- One of two ears that carry the hinge pin of a folding support post.
- Datum: the pin's horizontal axis. The steel base plate's top is 28 mm below it and 52 mm wide across the pin, 24 mm on one side of the axis and 28 mm on the other.
- At this ear the pin has a head 19.94 mm in diameter and 21 mm long. The head presses a friction washer against the post with 2 kN, so it must slide freely along the ear as the washer wears.
- The standing post puts 700 N straight down on this ear. Folding it takes 10 N m.
- The post swings about 94 degrees beside the ear. Folded, it rests on the base plate's edge with a lever of 30 mm about the axis, and its end is 400 mm out.
- Workshop floor level, with dust and knocks; 30 a year.

The head has to slide, so the ear gets a plain 20 mm hole, 0.06 mm larger than the head. It then carries the post's weight but none of the 2 kN that squeezes the washer.

I cut it by laser from 10 mm S235 plate with the hole undersize, since a cut edge is too rough for the head to slide in. The hole is reamed to 20 mm after welding and before plating, in line with the other ear's. Welding would tilt a finished hole, and the head jams at 0.06 / 10, or 0.3 degrees. The load on the hole is 700 / (20 x 10) = 3.5 N/mm².

The foot is 42 mm wide, which leaves 3 mm of base plate on one side and 7 mm on the other for the weld. The sides lean in to 32 mm at the top, 16 mm above the axis, and the upper corners are rounded 13 mm so that nothing sharp stands out. That leaves 6 mm of steel over the hole. The standing post presses down, away from it, but a push of 100 N by hand on the end of the folded post levers each ear up with 100 x (400 - 30) / 30 / 2 = 620 N. Taken as a loose beam 20 mm long, the steel over the hole then sees 620 x 20 / 4 / (10 x 6² / 6) = 52 N/mm², and S235 yields at 235, so it is enough. The ear is zinc plated after welding.

The model, in build123d:

```python
"""Front hinge ear."""

from build123d import *

X, Y, Z = Vector(1, 0, 0), Vector(0, 1, 0), Vector(0, 0, 1)
BASE_Z = 120
BASE_TUBE = 80
DECK_T = 4
DECK_Z = BASE_Z + BASE_TUBE + DECK_T
POST_PIN_Z = 238
HINGE_BASE = (52, 170, 6)
EAR_T = 10
PIN_HEAD = (20, 10)


def outline(points):
    """A polygon; a third number rounds that corner."""
    with BuildSketch() as sketch:
        Polygon(*[p[:2] for p in points], align=None)
        for p in points:
            if len(p) > 2 and p[2]:
                fillet(sketch.vertices().sort_by_distance((*p[:2], 0))[0], p[2])
    return sketch.sketch


def circles(d, *at):
    with BuildSketch() as sketch:
        with Locations(*(at or [(0, 0)])):
            Circle(d / 2)
    return sketch.sketch


def pad(sketch, axis, start, end, mode=Mode.ADD):
    plane, way = {"x": (Plane.YZ.offset(start), X), "y": (Plane.XZ.offset(-start), Y), "z": (Plane.XY.offset(start), Z)}[axis]
    extrude(plane * sketch, amount=end - start, dir=way, mode=mode)


def cut(sketch, axis, start, end):
    pad(sketch, axis, start, end, Mode.SUBTRACT)


bore = PIN_HEAD[0]

foot = DECK_Z + HINGE_BASE[2] - POST_PIN_Z
with BuildPart() as part:
    pad(outline([(-21, foot), (21, foot), (16, 16, 13), (-16, 16, 13)]), "y", -EAR_T / 2, EAR_T / 2)
    cut(circles(bore), "y", -EAR_T, EAR_T)

result = part.part
```
